This part bolts to a machine wall and holds a ball bearing insert that must tilt 3° each way. Heights are from the mounting face, on the shaft axis.

- Frame: flat, two M14 bolts 99 mm apart, 28 mm washers.
- Insert: 52 mm sphere, 17 mm wide, centred at 16 mm. It is gripped 0.005 to 0.015 mm tight at 20 °C and must stay gripped from -15 to 90 °C.
- Its inner ring, 33.7 mm in diameter with 0.7 mm chamfers, runs from 1.7 to 35.8 mm.
- The insert goes in whole and is held without loose pieces.
- A 3 mm hex key reaches in radially at 30.3 mm.
- Grease enters the insert by 1.5 mm holes at 11.35 mm, from an M6 × 1 nipple with 5.5 mm of thread, standing 9.3 mm proud.
- Loads: 7.85 kN radial in any direction, 1.57 kN thrust either way.
- Room: 145 × 80 mm, nipple included.
- 200,000 a year, at low cost and weight.

Grey iron expands almost as the steel insert does, so the grip lasts when warm, and green sand casting suits the volume and cost. The mould parts 5 mm up, at the floor of the hollow back. Slots and hollow draw away from it with 2° of draft, so no cores are needed, and the bolt holes are cast.

The turned seat has a 49.4 mm mouth that traps the 52 mm sphere. Two front slots, 54 mm across, let the insert in edge first; it is then swung 90°. Their floor is at 14 mm, below the seat's middle, so the insert's centre can reach the seat's.

The 65 mm boss leaves about 4.7 mm of iron outside the slots. It ends at 26.5 mm, so the key clears it even at full tilt. A groove 2.5 mm wide and 54 mm in diameter feeds the grease holes and stays 1.4 mm behind the slots. The pads are 13 mm high and the web 10 mm, to save iron.

The part in build123d (millimetres):

```python
"""Housing."""

import math
from build123d import *

BOLT_PITCH, BOLT_D = 99, 16  # UCFL 205 flange, cast holes for M14 bolts
CENTRE_Z = 16  # mounting face to the middle of the raceways
BOSS_D, BOSS_H = 65, 26.5
WAIST_R, EAR_R = 32, 14.5
LENGTH = 127.2  # the lathe skims both ears' tips to take off the gate
WEB_H, PAD_H = 10, 13  # the pads are flat up to the boss, for ISO 7089 M14 washers
PANEL_ANGLE, PANEL_DEPTH, PANEL_DRAFT = 82, 1, 30
SLOT_D, SLOT_W, SLOT_CORNER, SLOT_ROUND = 54, 31, 4, 0.6  # loading slots
SLOT_FLOOR, FLOOR_ROUND = 14, 2  # they run out into the seat, past its middle
RIM, BOLT_BOSS_R, HOLLOW_CORNER = 4, 14, 3  # the hollow back
HOLLOW_DEPTH = 5  # the mould parts at its floor
FUNNEL_D = 53  # the bore's mouth in that floor; turned instead of cast
DRAFT, ROUND = 2, 1.5
CAST_BORE, BACK_STOCK = 46, 2  # before machining
SEAT_GRIP = 0.015  # M7 seat, paired with its insert 0.005 to 0.015 tight: 4 to 11 N m to swivel, and no stop pin needed
MOUTH_D = 49.4
GREASE_Z, GROOVE_W, GROOVE_D = -4.65, 2.5, 54  # grease groove, behind the seat's middle and clear of the slots
PORT_D = 6
PORT_ANGLE, PORT_Z = 119, 13
BORE = 25
SPHERE_D = 52
LEAN = math.tan(math.radians(DRAFT))
SEAT_D = SPHERE_D - SEAT_GRIP


def radial(angle, z, radius=0, lean=0):
    """A plane whose normal points away from the shaft's axis."""
    return Plane(Pos(0, 0, z) * Rot(0, 0, angle) * Rot(0, 90 - lean, 0)).offset(radius)


PORT = radial(PORT_ANGLE, PORT_Z)
BOLT_PLACES = PolarLocations(BOLT_PITCH / 2, 2).locations
MOULD_PARTING = Plane.XY.offset(HOLLOW_DEPTH)
STANDING = (Align.CENTER, Align.CENTER, Align.MIN)


def diamond(inset=0):
    """The flange's outline: a rhombus, rounded about the shaft and about the bolts."""
    flank, waist = math.asin(2 * (WAIST_R - EAR_R) / BOLT_PITCH), WAIST_R - inset
    x, y = waist / math.sin(flank), waist / math.cos(flank)
    with BuildSketch() as outline:
        Polygon((x, 0), (0, y), (-x, 0), (0, -y))
        fillet(outline.vertices().group_by(Axis.X)[1], waist)
        fillet(outline.vertices().group_by(Axis.Y)[1], EAR_R - inset)
    return outline.sketch


def edges_where(part, test):
    """The edges whose middle passes test(radius, distance from the bolt line, height)."""
    return [e for e in part.edges() if test(math.hypot((m := e @ 0.5).X, m.Y), abs(m.Y), round(m.Z, 2))]


def casting():
    """The housing as cast, drafted both ways from the parting, with stock on its back and in its bore."""
    with BuildPart() as boss:
        Cylinder(BOSS_D, 2 * (BOSS_H - PANEL_DEPTH))
        with BuildSketch(Plane.XY.offset(BOSS_H - PANEL_DEPTH)):  # the lands between the two sunken panels
            edge = Vector(0, 1).rotate(Axis.Z, -PANEL_ANGLE / 2)
            near, far = edge * BORE / 2, edge * BOSS_D
            with PolarLocations(0, 2):
                Polygon((near.X, -near.Y), (far.X, -far.Y), far, near, align=None)
        extrude(amount=PANEL_DEPTH, taper=PANEL_DRAFT)
        with Locations(MOULD_PARTING):
            Cone(BOSS_D / 2, BOSS_D / 2 - BOSS_H * LEAN, BOSS_H, align=STANDING, mode=Mode.INTERSECT)
        fillet(edges_where(boss, lambda r, y, z: r > WAIST_R - 1 and z > CENTRE_Z), ROUND)
    with BuildPart() as pads:
        with BuildSketch(MOULD_PARTING):
            SlotCenterToCenter(BOLT_PITCH, 2 * EAR_R)
        extrude(amount=PAD_H - HOLLOW_DEPTH, taper=DRAFT)
        fillet(pads.edges().group_by(Axis.Z)[-1], ROUND)
    with BuildPart() as slots:
        with BuildSketch(Plane.XY.offset(SLOT_FLOOR)) as floor:
            Circle(SLOT_D / 2)
            Rectangle(BOSS_D, SLOT_W, mode=Mode.INTERSECT)
            fillet(floor.vertices().filter_by(lambda v: abs(v.Y) > 1), SLOT_CORNER)
        extrude(amount=BOSS_H - SLOT_FLOOR)
        draft(slots.faces().filter_by(Plane.XY, reverse=True), Plane.XY.offset(BOSS_H), -DRAFT)
        fillet(slots.edges().group_by(Axis.Z)[0], FLOOR_ROUND)
    with BuildPart() as hollow:  # in the back, inside a rim and two bolt bosses
        with BuildSketch(MOULD_PARTING) as plan:
            add(diamond(RIM))
            with Locations(BOLT_PLACES):
                Circle(BOLT_BOSS_R, mode=Mode.SUBTRACT)
            fillet(plan.vertices().filter_by(lambda v: abs(v.X) > WAIST_R), HOLLOW_CORNER)
        extrude(amount=-WEB_H)
        draft(hollow.faces().filter_by(Plane.XY, reverse=True), MOULD_PARTING, DRAFT)
        fillet(hollow.edges().group_by(Axis.Z)[-1], ROUND)
    with BuildPart() as body:
        extrude(MOULD_PARTING * diamond(), WEB_H - HOLLOW_DEPTH, taper=DRAFT)
        fillet(body.edges().group_by(Axis.Z)[-1], ROUND)
        add([pads.part, boss.part])
        boss_foot = edges_where(body, lambda r, y, z: abs(r - BOSS_D / 2 + (z - HOLLOW_DEPTH) * LEAN) < 0.01 and HOLLOW_DEPTH < z <= PAD_H)
        pad_feet = edges_where(body, lambda r, y, z: WEB_H - 1 < z <= WEB_H and abs(y - EAR_R) < 0.6)
        fillet(boss_foot + pad_feet, ROUND)
        mirror(about=MOULD_PARTING)
        extrude(-MOULD_PARTING * diamond(), WEB_H, taper=DRAFT)
        with Locations(MOULD_PARTING, -MOULD_PARTING):
            Cone(CAST_BORE / 2, CAST_BORE / 2 + BOSS_H * LEAN, BOSS_H, align=STANDING, mode=Mode.SUBTRACT)
            with Locations(BOLT_PLACES):
                Cone(BOLT_D / 2, BOLT_D / 2 + BOSS_H * LEAN, BOSS_H, align=STANDING, mode=Mode.SUBTRACT)
        split(bisect_by=Plane.XY.offset(-BACK_STOCK))
        add([slots.part, hollow.part], mode=Mode.SUBTRACT)
        fillet(edges_where(body, lambda r, y, z: z == BOSS_H and r < SLOT_D / 2 + 0.1 and y < SLOT_W / 2 + 0.1), SLOT_ROUND)
    return body.part


with BuildPart() as housing:
    add(casting())
    Cylinder(LENGTH / 2, 2 * BOSS_H, align=STANDING, mode=Mode.INTERSECT)
    with Locations(-MOULD_PARTING):
        CounterSinkHole(MOUTH_D / 2, FUNNEL_D / 2, counter_sink_angle=90)
    with Locations((0, 0, CENTRE_Z)):
        Sphere(SEAT_D / 2, mode=Mode.SUBTRACT)
    with Locations((0, 0, CENTRE_Z + GREASE_Z)):
        Cylinder(GROOVE_D / 2, GROOVE_W, mode=Mode.SUBTRACT)
    with Locations(PORT):
        Cylinder(PORT_D / 2, BOSS_D, align=STANDING, mode=Mode.SUBTRACT)

result = housing.part
```
